Top of a benchtop chiller with an open bath of water-glycol. It gets splashed and wiped, and two people lift the drained machine by its ends: 32 kg, 157 N an end.

Positions in mm from the middle of the top face, y to the rear:
- Frames: M4 nuts for screws from the sides at y ±196, 16.5 down.
- Side panels: outer faces at x ±113.3, upper edges 12.5 down.
- Front fascia: face at y −220, set back to −208.5 for the top 32. Rear panel: face at y 207.3.
- Tank: 150 square inside, centred on y 5, rim 5.4 down. Spills should run into it.
- Lid plug: 140 square, corners R42 in front and R10 behind, 6 deep.
- Two M16 port stubs at x ±30, y 133; a drain spigot, 10.6 across, at x 0, y 193.
- Room on the bench: 260 × 500.
- Yearly need: 1,500.

Glycol and wiping call for bare stainless, so I fold the deck from brushed 1.2 mm 304 and polish the edges that hands touch. It measures 230 × 450.

The side skirts are 25 deep and clear the panels by 0.5 mm. The end skirts are 19.5 deep and stand out far enough for fingers to reach about 15 mm behind them. They wrap 8 mm round the corners, which closes the corners without welding.

The fill opening is 148 square, so its edge stands 1 mm inside the tank wall and drips fall in. In front and at both sides, tabs turn down 18 mm. They reach 12.6 mm below the tank's rim and leave 143 mm for the plug.

An M4 countersunk head is deeper than this sheet. The screw holes are therefore opened to 6 mm, and the head seats on a cone only 0.75 mm deep.

The part in CadQuery (millimetres):

```python
"""Deck."""

import cadquery as cq

T = 1.2  # panels, frames, deck and tank; inside bend radius one thickness
BEND = 2 * T
WIDTH, DEPTH, HEIGHT = 230, 450, 536
CEILING = HEIGHT - T
SKIRT_SIDE, SKIRT_END, SKIRT_SCREW_Y, SKIRT_SCREW_Z = 25, 19.5, 196, 519.5
SKIRT_EAR, SEAM = 8, 0.2
SUNK_HEAD, SUNK_HOLE = 7.5, 6  # for DIN 965 M4; an ISO 7046 head is 8.4 across and would stand proud
TANK_Y = 5
MOUTH = (148, 45, 12)  # side, front radius, rear radius
MOUTH_TAB = 18
PORT_X, PORT_Y = 30, 133
SPILL_Y = 193
SPILL_HOLE = 12.5
STUB_THREAD = 16
SIDES = (1, -1)

PORTS = [(s * PORT_X, PORT_Y) for s in SIDES]  # outlet, inlet

x, y, edge = WIDTH / 2, DEPTH / 2, MOUTH[0] / 2
tab_foot, tab_face = HEIGHT - MOUTH_TAB, edge - BEND
top, hem, low, ear = HEIGHT - BEND - SEAM, HEIGHT - SKIRT_END, HEIGHT - SKIRT_SIDE, y - SKIRT_EAR


def channel(width, length, leg=5):
    """The top sheet, folded down along the two sides that run in y."""
    base = cq.Workplane("XY", origin=(0, 0, HEIGHT - leg))
    outside = base.box(width, length, leg, centered=(True, True, False)).edges("|Y and >Z").fillet(BEND)
    inside = base.box(width - 2 * T, length, leg - T, centered=(True, True, False)).edges("|Y and >Z").fillet(T)
    return outside.cut(inside)


def tab(length):
    """A tab on the +x side of the mouth, turned down into the tank."""
    return (
        cq.Workplane("XZ")
        .moveTo(tab_face, tab_foot)
        .lineTo(tab_face, HEIGHT - BEND)
        .tangentArcPoint((edge, HEIGHT), relative=False)
        .lineTo(edge + 1, HEIGHT)
        .lineTo(edge + 1, CEILING)
        .lineTo(edge, CEILING)
        .tangentArcPoint((tab_face + T, HEIGHT - BEND), relative=False)
        .lineTo(tab_face + T, tab_foot)
        .close()
        .extrude(length / 2, both=True)
        .edges("|X and <Z")
        .fillet(5)
    )


deck = channel(WIDTH, DEPTH - 2 * BEND).union(
    channel(DEPTH, WIDTH - 2 * BEND).rotate((0, 0, 0), (0, 0, 1), 90)
)

skirt = [(y - BEND, top), (y - BEND, hem), (SKIRT_SCREW_Y - 1, low)]
skirt += [(-u, v) for u, v in skirt[::-1]]
for start in (-x, x - T):
    deck = deck.union(cq.Workplane("YZ", origin=(start, 0, 0)).polyline(skirt).close().extrude(T))

# End skirts, with ears folded round the corners
base = cq.Workplane("XY", origin=(0, 0, hem))
end_height = top - SEAM - hem
ends = (
    base.rect(WIDTH, DEPTH).extrude(end_height).edges("|Z").fillet(BEND)
    .cut(base.rect(WIDTH - 2 * T, DEPTH - 2 * T).extrude(end_height).edges("|Z").fillet(T))
    .cut(base.rect(WIDTH + 2, 2 * ear).extrude(end_height))
)
deck = deck.union(ends)

seam = (
    cq.Workplane("YZ")
    .polyline([
        (y - BEND, top), (ear - SEAM, top), (ear - SEAM, low),
        (ear, low), (ear, top - SEAM), (y - BEND, top - SEAM),
    ])
    .close()
    .extrude(x, both=True)
)
deck = deck.cut(seam).cut(seam.mirror("XZ"))

# Fill opening: wide radii in front, small ones behind
mouth = (
    cq.Workplane("XY", origin=(0, TANK_Y, CEILING))
    .rect(MOUTH[0], MOUTH[0])
    .extrude(T)
    .edges("|Z and <Y").fillet(MOUTH[1])
    .edges("|Z and >Y").fillet(MOUTH[2])
)
deck = deck.cut(mouth)

# Three tabs turn down into the tank.
half = edge - MOUTH[1]
start, end = TANK_Y - half, TANK_Y + edge - MOUTH[2]
side_tab = tab(end - start)
deck = (
    deck.union(tab(2 * half).rotate((0, 0, 0), (0, 0, 1), -90).translate((0, TANK_Y, 0)))
    .union(side_tab.translate((0, (start + end) / 2, 0)))
    .union(side_tab.mirror("YZ").translate((0, (start + end) / 2, 0)))
)

deck = (
    deck.copyWorkplane(cq.Workplane("XY", origin=(0, 0, HEIGHT)))
    .pushPoints(PORTS)
    .hole(STUB_THREAD + 0.5, 4)
    .pushPoints([(0, SPILL_Y)])
    .hole(SPILL_HOLE, 4)
)

# Countersunk deck screws, from both sides
deck = (
    deck.copyWorkplane(cq.Workplane("YZ", origin=(x, 0, 0)))
    .pushPoints([(e * SKIRT_SCREW_Y, SKIRT_SCREW_Z) for e in SIDES])
    .cskHole(SUNK_HOLE, SUNK_HEAD, 90, 2 * T)
    .copyWorkplane(cq.Workplane("ZY", origin=(-x, 0, 0)))
    .pushPoints([(SKIRT_SCREW_Z, e * SKIRT_SCREW_Y) for e in SIDES])
    .cskHole(SUNK_HOLE, SUNK_HEAD, 90, 2 * T)
)

result = deck.translate((0, 0, -HEIGHT))
```
